Two million of these are needed a year to keep water out where a cable of Ø7.0 to 8.8 mm enters an outdoor connector, from −40 to 85 °C. From the shoulder it sits against, the housing gives a Ø12.2 mm bore 3.5 mm deep, and a rigid spout of Ø10.3 outside and Ø9.5 inside stands 1.8 mm into it; this joint must stay tight at all times. From 3.5 to 11.4 mm the seal lies in a keyed pocket that narrows from Ø12.4 to Ø11.7, whose eight fingers bend in without turning, by up to about 1.3 mm a side near the rear, and a contact with barbs of Ø7.3 must pass through before they close.

One piece has to make two seals: a permanent one at the front and one that closes on the jacket. Silicone stays soft over the whole temperature range, and compression moulding suits the simple round shape. The mould parts behind the spigot, away from the sealing faces.

The spigot is Ø12.7 outside with a 1.2 mm wall. Between bore and spout it has 0.95 mm, so it is squeezed by 21% whatever the fingers do.

Two lips of Ø8.2 sit 9.3 and 10.6 mm from the front, near the rear, where the fingers move furthest. The bore beside them is Ø9.0, so a Ø8.8 cable only pushes the lips aside. Ahead of them the bore opens to Ø10.2, which gives the squeezed rubber somewhere to go. The lips are low enough to strip off the mould's pin.

CAD program (CadQuery, mm):

```python
"""Cable seal. The spigot is squeezed by a fifth between the housing's bore and the spout; the rest lies in the pocket, inside its fingers."""

import cadquery as cq

GRIP_L = 16.5
THREAD_END = 26.3
KEY_H = 1.2
HOUSING_END = THREAD_END + KEY_H
SEAL_X, SEAL_SEAT_D = 24, 12.2
NIPPLE_D, NIPPLE_BORE, NIPPLE_L = 10.3, 9.5, 1.8  # stands inside the seal and presses it against the housing
NUT_GAP = 5.8
NUT_DEPTH, CONE_D, CONE_END, CABLE_HOLE_D = 12, 14.2, 20.5, 9.4
CONE_SLOPE = (CONE_D - CABLE_HOLE_D) / 2 / (CONE_END - NUT_DEPTH)
NUT_X = GRIP_L + NUT_GAP
CLAW_D = 13.8
FINGER_T = 0.7
JAW_X = 7.9
KNUCKLE_X = 9
KNUCKLE_R = CONE_D / 2 - (HOUSING_END + KNUCKLE_X - NUT_X - NUT_DEPTH) * CONE_SLOPE  # the nut that bends the fingers in has a cone, which just touches them here while it is loose
CLAW_BORE_R, POCKET_END_R = CLAW_D / 2 - FINGER_T, KNUCKLE_R - FINGER_T + 0.05
SEAL_BORE, SEAL_RELIEF, SEAL_GRIP = 9, 10.2, 0.25
LIP_D, LIP_X, LIP_W = 8.2, (9.3, 10.6), 1.1
SPIGOT_L = HOUSING_END - SEAL_X
SEAL_L = SPIGOT_L + JAW_X


def turned(profile):
    """A profile revolved about X."""
    return cq.Workplane("XY").polyline(profile).close().revolve(360, (0, 0, 0), (1, 0, 0))


def seal_bore():
    """The cable's way through the seal: a lead-in, two lips, and a relief into which the squeezed rubber swells."""
    r = SEAL_BORE / 2
    lips = [point for x in LIP_X for point in ((x - LIP_W / 2, r), (x - 0.15, LIP_D / 2), (x + 0.15, LIP_D / 2), (x + LIP_W / 2, r))]
    return turned([(0, 0), (0, NIPPLE_D / 2), (NIPPLE_L + 0.2, NIPPLE_D / 2), (NIPPLE_L + 0.5, NIPPLE_BORE / 2),
                   (SPIGOT_L, SEAL_RELIEF / 2), (LIP_X[0] - 2, SEAL_RELIEF / 2), *lips, (SEAL_L, r + 0.2), (SEAL_L, 0)])


plug = SEAL_SEAT_D / 2
seal = turned([(0, 0), (0, plug - 0.1), (0.6, plug + SEAL_GRIP), (SPIGOT_L - KEY_H, plug + SEAL_GRIP),
               (SPIGOT_L, CLAW_BORE_R + 0.1), (SEAL_L, POCKET_END_R + 0.05), (SEAL_L, 0)])

result = seal.cut(seal_bore())
```
